Inside a robot's arm, a worm gearmotor stands off the arm's side plate on four 25 mm sleeves with M4 screws, and this part joins motor and sleeves. From the output shaft, with x towards the elbow, the sleeves are at x −7 and −41 mm, y ±29 mm. The motor's M4 threads are at x 13 and −35 mm, y ±15 mm, round a 13 mm boss; its case is 40 mm wide. The pinion's hub starts 3.5 mm in front of the motor's face and its teeth lie 10 to 20 mm in front of it, and a clutch nut turns from x 20 mm onward. The arm's cover leaves y ±47 mm. A slipping hub limits the pinion to 5 N m, which at its 12.5 mm pitch radius is a side force of 400 N. Two are used a year.

The job is to carry a torque and a side force within a thin gap, which a flat plate does best. I use 3 mm aluminium 6061, laser-cut with all its holes; that leaves 0.5 mm to the pinion's hub.

The side force acts 24 mm from the middle of the sleeves, so it adds to the torque: 5,000 + 400 × 24 = 14,600 N mm. Spread over four screws 33.6 mm from that middle, this is 109 N each, plus 100 N of direct force. About 210 N on a 4 by 3 mm bearing area is 17 MPa.

The middle of the teeth lies 13.5 mm in front of the plate's own, so the side force also tilts the motor: 400 × 13.5 = 5,400 N mm. The two rows of sleeves, 58 mm apart, answer with 93 N each, 14 mm out from the motor's screws, which bends the plate with 1,300 N mm. If only 40 mm of its width carries this (60 mm³), it is 22 MPa, so 3 mm is ample.

The outline is 67 by 71 mm with 5 mm corners. It ends at x 19 mm, 1 mm short of the clutch nut, and leaves at least 6 mm from each hole's centre to the edge. The sleeve screws lie outside the motor's case, so a key reaches them with the motor in place. The boss sits in a 13.3 mm hole.

The model, in build123d:

```python
"""Elbow motor plate."""

from build123d import *

def grid(dx, dy, x=0, y=0):
    return [(x + i * dx / 2, y + j * dy / 2) for i in (1, -1) for j in (1, -1)]


CLEAR = {3: 3.4, 4: 4.5, 5: 5.5, 6: 6.6, 8: 9, 10: 11}  # ISO 273 medium
MOTOR_PLATE_T = 3
ELBOW_MOTOR = dict(box=(58, 40, 33), end=18, can=(31.5, 52), shaft=(8, 20, 7), boss=13, holes=grid(48, 30, -11, 0), thread=4, lift=25, sleeves=grid(34, 58, -24, 0))


def rod(d, z0, z1, mode=Mode.ADD):
    with Locations((0, 0, (z0 + z1) / 2)):
        Cylinder(d / 2, abs(z1 - z0), mode=mode)


def bore(d, z0, z1):
    rod(d, z0, z1, Mode.SUBTRACT)


def holes(spots, d, z0, z1):
    with Locations(*spots):
        bore(d, z0, z1)


motor = ELBOW_MOTOR
bevel = 0

xs, ys = zip(*motor["holes"], *motor["sleeves"])
with BuildPart() as plate:
    with BuildSketch() as outline:
        with Locations(((max(xs) + min(xs) - 1) / 2, 0)):
            Rectangle(max(xs) - min(xs) + 13, 2 * max(ys) + 13)
        if bevel:
            chamfer(outline.vertices().group_by(Axis.X)[-1], bevel)
        fillet(outline.vertices(), 5)
    extrude(amount=MOTOR_PLATE_T)
    bore(motor["boss"] + 0.3, 0, MOTOR_PLATE_T)
    holes(motor["holes"], CLEAR[motor["thread"]], 0, MOTOR_PLATE_T)
    holes(motor["sleeves"], CLEAR[4], 0, MOTOR_PLATE_T)

result = plate.part
```
